A guard is wanted over the right rear wheel of a toy robot that weighs 13 N and gets picked up by whatever sticks out, this guard included. With x forward from midway between the axles, y to the left and z up from the floor (mm), the wheel turns about x = -93.6, z = 51, is 102 across and fills y = -66 to -114. The guard fastens to a deck at z = 97 that ends near y = -62: two 2.1 mm pilot holes, 9.5 deep, lie at x = -119 and -84, y = -50.5, and two 2.8 mm pegs, 1.8 high, at x = -110 and -93, y = -46; above x = -70 a gun hangs down to z = 124, and the carton ends at y = -135.

The lifting hand sets the foot. At the outer edge, y = -121.6, 13 N tries to turn the guard about the foot's inner edge at y = -40. The screws sit only 10.5 mm from that edge, so they share 13 × 81.6/10.5 = 101 N, about 50 N each. Screws 10 mm long get 7.8 mm of thread below the 2.2 mm foot.

Two holes in the foot drop over the pegs and place the guard before it is screwed. A gusset stands at each side of each screw, and a rib runs on from it across the roof, so the load does not bend a bare 1.5 mm wall.

The ribs clear the tread by more than 3 mm, and the outer plate clears the tyre's side by about 5 mm.

It is ABS, injection moulded and painted. A slide forms the panel and louvre lines on the outer face.

The part in CadQuery (millimetres):

```python
"""Right fender."""

import math
import cadquery as cq

PLAN, SIDE, FRONT = "XY", "XZ", "YZ"  # SIDE looks from the right: its heights are -y
WALL = 1.5
DRAFT = 1
PIN_DRAFT = 0.6  # on ribs, gussets and upright walls
RIB = 1.2
CLEAR_D = 2.9
HOUSING_Z = 97
FENDER_Y0, FENDER_Y1, FENDER_Z = 55, 121.6, 114
FENDER_TOP = [(-35.6, 72.3), (-78.5, FENDER_Z), (-125, FENDER_Z), (-133.2, 104)]
FENDER_EDGE = [(-140, 85.8), (-110.5, 82), (-68, 52.4), (-58.5, 52), (-53, 39), (-20, 38.5)]
FENDER_PANEL = [(-102, 97), (-73.3, 96.3), (-41, 65), (-38.8, 49), (-43, 40.7), (-50, 40.7), (-55.5, 52.6), (-102.6, 89.6)]
FENDER_SCREWS = [(-119, 50.5), (-84, 50.5)]
FENDER_RIB_AT = 4.5
FENDER_RIBS = [x + s * FENDER_RIB_AT for x, _ in FENDER_SCREWS for s in (-1, 1)]
FENDER_FOOT, FENDER_FOOT_T, FENDER_PEGS = (-127, -76, 40), 2.2, [(-110, 46), (-93, 46)]  # from, to, inner edge


def tan(degrees):
    return math.tan(math.radians(degrees))


def span(u0, u1, v0, v1):
    return [(u0, v0), (u1, v0), (u1, v1), (u0, v1)]


def inset(corners, by):
    """The outline with its edges moved inward, all alike or each by its own amount."""
    p = [complex(*c) for c in corners]
    by = by if isinstance(by, list) else [by] * len(p)
    way = math.copysign(1, sum((a.conjugate() * b).imag for a, b in zip(p, p[1:] + p[:1])))
    normals = [1j * way * (b - a) / abs(b - a) for a, b in zip(p, p[1:] + p[:1])]
    moved = []
    for k in range(len(p)):
        m, n = normals[k - 1], normals[k]
        q = p[k] + 1j * (by[k] * m - by[k - 1] * n) / (m.conjugate() * n).imag
        moved.append((q.real, q.imag))
    return moved


def prism(corners, start, end, draft=0, plane=PLAN, wall=0):
    """A sketch extruded from one height to another, narrowing by its draft (one angle, or one for each edge)."""
    first = inset(corners, wall) if wall else corners
    base = cq.Workplane(plane).workplane(offset=start).polyline(first).close()
    if not draft:
        return base.extrude(end - start)
    drafts = draft if isinstance(draft, list) else [draft] * len(corners)
    last = inset(first, [tan(d) * (end - start) for d in drafts])
    return base.workplane(offset=end - start).polyline(last).close().loft(ruled=True)


def profile(corners, wall=0, half=200, plane=SIDE):
    """An outline extruded right through the robot."""
    return prism(corners, -half, half, plane=plane, wall=wall)


def fender_face():
    return cq.Plane(
        origin=(0, -FENDER_Y1 - 36 * tan(PIN_DRAFT), 0),
        xDir=(1, 0, 0),
        normal=(0, -1, tan(PIN_DRAFT)),
    )


def fender_form(wall=0):
    plan = prism(span(-150, -20, -FENDER_Y1, -FENDER_Y0 + 0.7), 36, 125, PIN_DRAFT, wall=wall)
    side = [*FENDER_TOP, (-134.1, 28), (-31, 28)]
    bevel = prism(side, FENDER_Y1 - 13.2, FENDER_Y1 + 1, [45, 45, 45, 0, 0, 0], SIDE, 1.4 * wall - 10)
    bevel = bevel.union(prism(side, 40, FENDER_Y1 - 13.2, plane=SIDE, wall=1.4 * wall - 10))
    block = prism(span(-133.1, -92.5, -101, -FENDER_Y0 - 0.3), 103, 120.5 - wall, [30, 30, DRAFT, 6], wall=wall)
    return plan.intersect(profile(side, wall)).intersect(bevel).union(block)


def fender_clearing(reach=160):
    """What is cut from the fender's form: below its plate, and inboard of the flange along its front edge."""
    wheel = prism(span(-reach, reach, -112, reach), 0, 110, DRAFT)
    under_plate = profile([(-reach, FENDER_EDGE[0][1]), *FENDER_EDGE, (reach, FENDER_EDGE[-1][1]), (reach, 0), (-reach, 0)])
    inboard = profile([(-reach, 0), (-reach, HOUSING_Z), (-70.5, HOUSING_Z), (-69.8, 109), (reach, 109), (reach, 0)])
    return under_plate.union(wheel.intersect(inboard))


def fender_foot():
    back, front, inner = FENDER_FOOT
    outer = FENDER_Y0 + 0.6
    length, width = front - back, outer - inner
    by = tan(3) * FENDER_FOOT_T
    bottom = cq.Sketch().rect(length, width).vertices().fillet(1)
    top = cq.Sketch().rect(length - 2 * by, width - 2 * by).vertices().fillet(1 - by)
    return (
        cq.Workplane(PLAN, origin=((back + front) / 2, -(outer + inner) / 2, HOUSING_Z))
        .placeSketch(bottom, top.moved(cq.Location(cq.Vector(0, 0, FENDER_FOOT_T))))
        .loft(ruled=True)
    )


def make_right_fender():
    face = fender_face()
    over_tyre = profile([(-50, HOUSING_Z), (-60, HOUSING_Z), (-68, 104), (-FENDER_Y1, 108), (-FENDER_Y1, 125), (-50, 125)], plane=FRONT)
    hollow = fender_form(WALL)
    for x in FENDER_RIBS:
        rib = prism(span(x - RIB / 2, x + RIB / 2, -FENDER_Y1 + 1, -FENDER_Y0), HOUSING_Z, 124, -PIN_DRAFT)
        hollow = hollow.cut(rib.intersect(over_tyre))
    fender = fender_form().cut(hollow).cut(fender_clearing())

    fender = fender.union(fender_foot())
    inner = FENDER_FOOT[2]
    gusset = profile([(-FENDER_Y0 - 0.6, HOUSING_Z), (-inner - 0.5, HOUSING_Z), (-inner - 0.5, HOUSING_Z + 3), (-FENDER_Y0 - 0.6, FENDER_Z - 1)], plane=FRONT)
    for x in FENDER_RIBS:
        web = prism(span(x - 0.9, x + 0.9, -FENDER_Y0 - 1, -inner), HOUSING_Z + 1, FENDER_Z, PIN_DRAFT)
        fender = fender.union(web.intersect(gusset))

    fender = fender.cut(
        cq.Workplane(PLAN, origin=(0, 0, HOUSING_Z))
        .pushPoints([(x, -y) for x, y in FENDER_SCREWS + FENDER_PEGS])
        .circle(CLEAR_D / 2)
        .extrude(FENDER_FOOT_T)
    )
    fender = fender.cut(cq.Workplane(PLAN, origin=(-85.3, -80, FENDER_Z - 3)).circle(4 / 2).extrude(3))

    fender = fender.union(prism(FENDER_PANEL, -0.2, 0.9, 40, face))
    for z, x in ((76, -100.5), (71.2, -93.6), (66.4, -86.7), (61.6, -79.8)):  # louvre lines
        fender = fender.cut(prism([(x, z), (x + 1.5, z - 1.1), (x + 16, z - 1.1), (x + 14.5, z)], -0.4, 0.5, -20, face))
    dimple = cq.Solid.makeCone(4.2 / 2, 4.2 / 2 + tan(25), 1)
    return fender.cut(
        cq.Workplane(face)
        .workplane(offset=-0.5)
        .pushPoints([(-122.5, 101.5), (-82.8, 101.5)])
        .eachpoint(lambda loc: dimple.moved(loc), True)
    )


result = make_right_fender()
```
